Upright plate carrying a pouch packer's film, print and seal units. Datum: x from cabinet middle, z from floor, mm.
- Pan: floor z 143, walls x -343 and 253. M4 into the plate's edges: below at x -300, -45, 210; sides at z 210, 245. Cover, M3 on top: x -320, -190, 50, 230.
- Slides forward under a fixed hopper: x -105 to -35 at z 470, widening 45° each side.
- M6 spindle (-235, 232).
- M5 rollers (-322, 490), (-250, 466), (-138, 445), (-190, 468), (-268, 395); head (-198, 445.3), (-182, 445.3).
- NEMA 17 motor (-195, 365).
- Tension slider: 12 wide, x -312, z 323 to 377; M4 at z 232, 412.
- M4: funnel (-98, 445), (-42, 445); plough (-136.2, 415.7), (-132, 396.2).
- Sealer axes from (-30, 282), turned 45° clockwise: M5 (±14, -56), (±14, ±43), (±14, 73), (55, -30), (55, 70); M4 (±16, 168), (83, 0), (112, 0).
- Board behind: M3 x 70, 150, 230; z 375, 465.
- Film sensor behind: looks through an 8 mm hole at (-235, 282); M3 (-257, 289), (-213, 289).
- Cables to the back: shutter (-22, 400), head (-160, 452), motors (130, 335), heaters (-95, 217).
- Load: 8 kg, 85 ahead. 150 yearly.

Film runs true only if all its rollers stand on one flat face, so everything shares a single plate. It is 6061-T6, laser cut to 596 x 372 mm, then drilled and tapped.

The edge threads set the thickness: in 8 mm, an M4 hole leaves 2 mm of metal on either side. Strength is no issue. 8 kg x 9.81 x 0.085 m is 7 N m, which gives about 2 MPa even if openings take half the width.

A notch with 45° sides, down to z 462, lets the plate pass under the hopper with 8 mm below its foot. The tension slider runs in a slot 12.4 mm wide. Four 16 mm holes take cables through to the back.

The part in build123d (millimetres):

```python
"""Chassis."""

import math
from build123d import *

PLATE = 2
CLEAR = {2.9: 3.2, 3.5: 3.9, 4.2: 4.6, 3: 3.4, 4: 4.5, 5: 5.5, 6: 6.6, 8: 9}
SLOT_AT = (-191, 443)
SLOPE = 45
OUTLET_X = -70
FILM_Y = 385
NEMA_HOLES = 31
NEMA_PILOT = 22
NEMA_SCREWS = [(a * NEMA_HOLES / 2, b * NEMA_HOLES / 2) for a in (-1, 1) for b in (-1, 1)]
PACKER_X = (-345, 255)
PACKER_FLOOR = 141
CHASSIS_Y, CHASSIS_T, CHASSIS_TOP = 470, 8, 515
CHASSIS_REAR = CHASSIS_Y + CHASSIS_T
CHASSIS_NOTCH = ((-165, CHASSIS_TOP), (-112, 462), (-28, 462), (25, CHASSIS_TOP))
CHASSIS_FOOT_X, CHASSIS_SIDE_Z = (-300, -45, 210), (210, 245)
COVER_SCREWS = ((-320, CHASSIS_TOP), (-190, CHASSIS_TOP), (50, CHASSIS_TOP), (230, CHASSIS_TOP))
SPINDLE_AT = (-235, 232)
FILM_SENSOR_AT = (SPINDLE_AT[0], SPINDLE_AT[1] + 50)
GUIDE_AT = ((-322, 490), (-250, 466), (-138, 445))
PLATEN_AT, SUPPLY_AT, TAKE_UP_AT = (-190, 468), (-268, 395), (-195, 365)
DANCER_AT, DANCER_TRAVEL = (-312, 335), 30
DANCER_TAIL = 88  # the slider reaches so far below its roller, so that it doesn't cock
DANCER_SCREWS = [(DANCER_AT[0], z) for z in (DANCER_AT[1] - DANCER_TAIL - 15, 412)]
HEAD_Z = PLATEN_AT[1] - 9.7  # 0.3 into the platen
HEAD_TRAVEL = 2
HEAD_BACK = HEAD_Z - 5
HEAD_BAR_Z = (HEAD_BACK - HEAD_TRAVEL - 12, HEAD_BACK - HEAD_TRAVEL)
HEAD_BAR_SCREWS = [(PLATEN_AT[0] + x, sum(HEAD_BAR_Z) / 2) for x in (-8, 8)]
PLOUGH, PLOUGH_SCREWS = ((-127, 430), (-100, 305)), (12, 32)
FINAL_SCREWS = [(OUTLET_X + x, 445) for x in (-28, 28)]
NIP_X = -30
NIP_Z = SLOT_AT[0] + SLOT_AT[1] - NIP_X  # on the line of the exit slot
ROLLER_HALF = 36
CHEEK = 10
CHEEK_Z = ROLLER_HALF + 2
HOLDER_Z = -61
MOTOR_PLATE_Z = 68
CHEEK_SCREW_X = (-14, 14)
GUARD_SCREWS = [(x, 168) for x in (-16, 16)]
CUTTER_X = 50
CUTTER_SCREW_Z = (-30, 70)
TURN_SCREWS = [(x, 0) for x in (83, 112)]
PACKER_BOARD_AT = (150, 420)
DRIVE_BOARD_HOLES = [(a, b) for a in (-80, 0, 80) for b in (-45, 45)]
ADD = Mode.ADD
CUT = Mode.SUBTRACT


def spot(axis, u, v, w):
    """The point at w along an axis; (u, v) is (y, z) across x, (x, z) across y and (x, y) across z."""
    return Vector({"x": (w, u, v), "y": (u, w, v), "z": (u, v, w)}[axis])


def spots(axis, points, w):
    return [spot(axis, u, v, w) for u, v in points]


def about(half, middle=0):
    return middle - half, middle + half


def shifted(points, at):
    return [(u + at[0], v + at[1]) for u, v in points]


def rectangle(us, vs, r=0):
    return [(us[0], vs[0], r), (us[1], vs[0], r), (us[1], vs[1], r), (us[0], vs[1], r)]


def outline(axis, corners, w=0):
    """A face through corners (u, v) or (u, v, radius)."""
    points, ends = [spot(axis, c[0], c[1], w) for c in corners], []
    for k, p in enumerate(points):
        r = corners[k][2] if len(corners[k]) > 2 else 0
        a, b = (points[k - 1] - p).normalized(), (points[(k + 1) % len(points)] - p).normalized()
        half = math.acos(max(-1, min(1, a.dot(b)))) / 2
        ends.append((p + a * (r / math.tan(half)), p + (a + b).normalized() * (r / math.sin(half) - r), p + b * (r / math.tan(half))) if r else (p, None, p))
    edges = []
    for (start, middle, end), following in zip(ends, ends[1:] + ends[:1]):
        if middle is not None:
            edges.append(Edge.make_three_point_arc(start, middle, end))
        if (following[0] - end).length > 1e-6:
            edges.append(Edge.make_line(end, following[0]))
    return Face(Wire(edges))


def prism(axis, corners, span, mode=ADD):
    """An outline extruded along an axis."""
    add(Solid.extrude(outline(axis, corners, span[0]), spot(axis, 0, 0, span[1] - span[0])), mode=mode)


def pegs(axis, d, points, span, mode=ADD):
    """Cylinders along an axis."""
    low, high = sorted(span)
    add([Solid.make_cylinder(d / 2, high - low, Plane(p, z_dir=spot(axis, 0, 0, 1))) for p in spots(axis, points, low)], mode=mode)


def holes(axis, d, points, span):
    pegs(axis, d, points, span, CUT)


COUNTER_SCREW = 22
LENS_DROP = 7
SEALER = Location((NIP_X, FILM_Y, NIP_Z), (0, SLOPE, 0))
PLOUGH_ANGLE = math.degrees(math.atan2(PLOUGH[1][0] - PLOUGH[0][0], PLOUGH[0][1] - PLOUGH[1][1]))
PLOUGH_PLACE = Location((PLOUGH[0][0], FILM_Y, PLOUGH[0][1]), (0, -PLOUGH_ANGLE, 0))
PLOUGH_HOLES = [(-12, -z) for z in PLOUGH_SCREWS]
CHASSIS_X = (PACKER_X[0] + PLATE, PACKER_X[1] - PLATE)
CHASSIS_FOOT = PACKER_FLOOR + PLATE
CHASSIS_MID = CHASSIS_Y + CHASSIS_T / 2
CHEEK_SCREWS = [(x, z) for x in CHEEK_SCREW_X for z in about(CHEEK_Z + CHEEK / 2)]
SEALER_SCREWS = [(x, z + CHEEK / 2) for x in CHEEK_SCREW_X for z in (HOLDER_Z, MOTOR_PLATE_Z)] + [(CUTTER_X + CHEEK / 2, z) for z in CUTTER_SCREW_Z]
FILM_SENSOR_SCREWS = [(x, FILM_SENSOR_AT[1] + LENS_DROP) for x in about(COUNTER_SCREW, FILM_SENSOR_AT[0])]
CABLE_HOLES = ((-22, 400), (-160, 452), (130, 335), (-95, 217))  # shutter, head, motors, heaters


def on_chassis(frame, points):
    """Points (x, z) of a tilted frame as (x, z) on the chassis."""
    return [((p := (frame * Pos(x, 0, z)).position).X, p.Z) for x, z in points]


through = (CHASSIS_Y, CHASSIS_REAR)
(left, right), foot = CHASSIS_X, CHASSIS_FOOT
with BuildPart() as plate:
    prism("y", [(left, foot, 4), (right, foot, 4), (right, CHASSIS_TOP, 2), *((*p, 2) for p in CHASSIS_NOTCH[::-1]), (left, CHASSIS_TOP, 2)], through)
    holes("y", CLEAR[5], [*GUIDE_AT, PLATEN_AT, SUPPLY_AT, *HEAD_BAR_SCREWS, *on_chassis(SEALER, CHEEK_SCREWS + SEALER_SCREWS)], through)
    holes("y", CLEAR[6], [SPINDLE_AT], through)
    holes("y", NEMA_PILOT + 0.3, [TAKE_UP_AT], through)
    holes("y", 16, CABLE_HOLES, through)
    holes("y", CLEAR[3], shifted(NEMA_SCREWS, TAKE_UP_AT), through)
    holes("y", 4, [*DANCER_SCREWS, *FINAL_SCREWS, *on_chassis(SEALER, GUARD_SCREWS + TURN_SCREWS), *on_chassis(PLOUGH_PLACE, PLOUGH_HOLES)], through)
    holes("y", 8, [FILM_SENSOR_AT], through)
    holes("y", 3, shifted(DRIVE_BOARD_HOLES, PACKER_BOARD_AT) + FILM_SENSOR_SCREWS, through)
    prism("y", rectangle(about(6.2, DANCER_AT[0]), (DANCER_AT[1] - 12, DANCER_AT[1] + DANCER_TRAVEL + 12), 2), through, CUT)
    holes("z", 4, [(x, CHASSIS_MID) for x in CHASSIS_FOOT_X], (foot, foot + 11))
    for x, way in ((left, 1), (right, -1)):
        holes("x", 4, [(CHASSIS_MID, z) for z in CHASSIS_SIDE_Z], (x, x + way * 11))
    holes("z", 3, [(x, CHASSIS_MID) for x, _ in COVER_SCREWS], (CHASSIS_TOP - 9, CHASSIS_TOP))

result = plate.part
```
